A hand clamp squeezes the upright edge of a glass-and-acrylic stack 15.05 mm thick with about 34 N. Design its outer half, 4,000 a year. The edge lies 6 mm in front of the pivot, a steel pin 3 mm in diameter and 60 mm long that must stay in this half. The other half turns on the pin by two arms 7 mm wide and 3.4 mm thick, with outer faces 54.3 mm apart, reaching 8.5 mm past the stack's middle plane. Off the stack, it must stop after closing 10° further. A C-shaped spring 37 mm wide has four 7 mm fingers at 10 mm pitch; they hook in 12 mm in front of the pivot and press at 11.5 mm from the middle plane. Fixed parts lie 31 mm above and 31.5 mm below the clamp's centre. It is used wet and opened by finger and thumb.

This half holds the pin, so it is the frame: a jaw, an arched back and two cheeks in one polypropylene moulding. The material is tough and stands buffer and detergent.

It is 60 mm tall, which fits the room and spreads the grip along the glass. The jaw is an open box with a 3 mm face and 2.4 mm walls, stiff without thick sections that would sink. A 1.6 mm chamfer on its nose leads it over the glass, and the throat stops 0.5 mm short of the stack's edge.

The pin's holes are 2.92 mm, so they grip it. Two lugs start 4.6 mm behind the pivot and catch the arms about 10° past closed. Four 8 mm windows admit the spring's fingers to recesses in the jaw. A wing 44 mm tall reaches 18 mm behind the pivot for the thumb.

CAD program (CadQuery, mm):

```python
"""Clamp body. The outer jaw with its wing, the arched back, two cheeks for the pivot, and the lugs that stop the other half.

The origin is the pivot's middle, in the stack's middle plane: x runs back from the stack to the wing's tip, y along the upright edge, z out toward this jaw.
"""

import math
import cadquery as cq

THICK = 6
DRAFT = 0.6
SHUT_OFF = 4  # the lean of edges where a mould's halves close on each other
GLASS_T = 4
SPACER_T = 1
GLUE_T = 0.05
GEL_T = SPACER_T + GLUE_T
CLAMP_H = 60
STACK = THICK + 2 * GLASS_T + GEL_T
GRIP = STACK / 2
NOSE_X, THROAT_X, BACK_X, BACK_ARCH, BACK_Z = -17, -5.5, 9.2, 3, -12.35
JAW_Z, JAW_T, CLAMP_WALL, FACET_H, FACET_T = 13, 3, 2.4, 7.5, 1.5
NOSE_LEAD = 1.6
WING_H, WING_X = 44, -10
WING_WALL = 3
WING_TOP = [(WING_X - 1, 17.6), (12, 19), (18, 21.2)]
WING_UNDER = [(WING_X - 1, 13.95), (12.6, 15.44), (18, 18.3)]
WINDOWS, WINDOW_PITCH, WINDOW_W, WINDOW_L, SEAT_Z = 4, 10, 8, 4.5, 11.5
PIVOT_D = 3
ARM_T = 3.4
LUG_X = 4.6
LUG_H = 4
FINGER_X = -12.1


def side_room(line):
    """The room between the middle plane and a line of the wing's side view."""
    return (
        cq.Workplane("XZ")
        .polyline([(line[0][0], 0), (line[-1][0], 0), *reversed(line)])
        .close()
        .extrude(WING_H, both=True)
    )


def below(line):
    """The room under a line of the wing's side view, within the wing's drafted plan."""
    return (
        cq.Workplane("XY", origin=(WING_X, 0, JAW_Z))
        .rect(line[-1][0] - WING_X, WING_H, centered=(False, True))
        .extrude(10, taper=SHUT_OFF)
        .intersect(side_room(line))
    )


def finger_seats():
    """The recesses in the jaw's face in which the spring's fingers lie, each with a slot for the finger's claw."""
    front, inner = WING_X - WINDOW_L, JAW_Z - JAW_T
    lean = (JAW_Z - SEAT_Z) * math.tan(math.radians(SHUT_OFF))
    seat = (
        cq.Workplane("XZ")
        .polyline([
            (front, inner),
            (FINGER_X, inner),
            (FINGER_X, SEAT_Z),
            (WING_X - lean, SEAT_Z),
            (WING_X, JAW_Z),
            (front, JAW_Z),
        ])
        .close()
        .extrude(WINDOW_W / 2, both=True)
    )
    return (
        cq.Workplane("XY")
        .rarray(1, WINDOW_PITCH, 1, WINDOWS)
        .eachpoint(lambda loc: seat.val().moved(loc))
    )


def wing_hollow(reach):
    """The room under the wing as far back as reach, with the windows in the wing's root."""
    front = WING_X + CLAMP_WALL
    windows = (
        cq.Workplane("XY", origin=(front - 0.25, 0, GRIP))
        .rarray(1, WINDOW_PITCH, 1, WINDOWS)
        .rect(2 * CLAMP_WALL, WINDOW_W)
        .extrude(10, taper=1)
    )
    return (
        cq.Workplane("XY", origin=(front, 0, GRIP))
        .rect(reach - front, WING_H - 2 * WING_WALL, centered=(False, True))
        .extrude(10, taper=1)
        .union(windows)
        .intersect(side_room(WING_UNDER))
    )


def clamp_outline(inset, radius):
    """The clamp's face, with its arched back."""
    nose, back, half = NOSE_X + inset, BACK_X - inset, CLAMP_H / 2 - inset
    return (
        cq.Sketch()
        .segment((back, half), (nose, half))
        .segment((nose, -half))
        .segment((back, -half))
        .arc((back, -half), (back + BACK_ARCH, 0), (back, half))
        .assemble()
        .vertices()
        .fillet(radius)
        .reset()
    )


def jaw_facets():
    """The room over the facets along the top and the bottom of a jaw's face."""
    half = CLAMP_H / 2
    return (
        cq.Workplane("YZ")
        .polyline([
            (half - FACET_H, JAW_Z),
            (half, JAW_Z - FACET_T),
            (CLAMP_H, JAW_Z - FACET_T),
            (CLAMP_H, JAW_Z),
        ])
        .close()
        .extrude(CLAMP_H, both=True)
        .mirror("XZ", union=True)
    )


jaw_plane = cq.Workplane("XY", origin=(0, 0, JAW_Z))

body = jaw_plane.placeSketch(clamp_outline(0, 2)).extrude(BACK_Z - JAW_Z, taper=DRAFT)

cavity = (
    cq.Workplane("XY", origin=(0, 0, -JAW_Z))
    .placeSketch(clamp_outline(CLAMP_WALL, 0.5))
    .extrude(2 * JAW_Z - JAW_T, taper=DRAFT)
)

throat = (
    cq.Workplane("XZ")
    .polyline([
        (NOSE_X, -JAW_Z),
        (THROAT_X + 4, -JAW_Z),
        (THROAT_X + 0.2, -5),
        (THROAT_X, GRIP),
        (NOSE_X + NOSE_LEAD, GRIP),
        (NOSE_X, GRIP + NOSE_LEAD),
    ])
    .close()
    .extrude(CLAMP_H, both=True)
)

lugs = (
    cq.Workplane("XY", origin=(LUG_X, 0, JAW_Z - JAW_T))
    .rarray(1, CLAMP_H - 2 * CLAMP_WALL - ARM_T, 1, 2)
    .rect(BACK_X - LUG_X - 1, ARM_T + 1, centered=(False, True))
    .extrude(-LUG_H, taper=DRAFT)
)

# the room under the wing behind the clamp's back
overhang = below(WING_UNDER).cut(jaw_plane.placeSketch(clamp_outline(0, 2)).extrude(10))

pivot = cq.Workplane("XZ").circle(PIVOT_D / 2 - 0.04).extrude(CLAMP_H / 2, both=True)

body = (
    body.cut(cavity)
    .cut(throat)
    .union(lugs)
    .union(below(WING_TOP))
    .cut(overhang)
    .cut(wing_hollow(BACK_X - 1))
    .cut(finger_seats())
    .cut(jaw_facets())
    .cut(pivot)
)

result = body
```
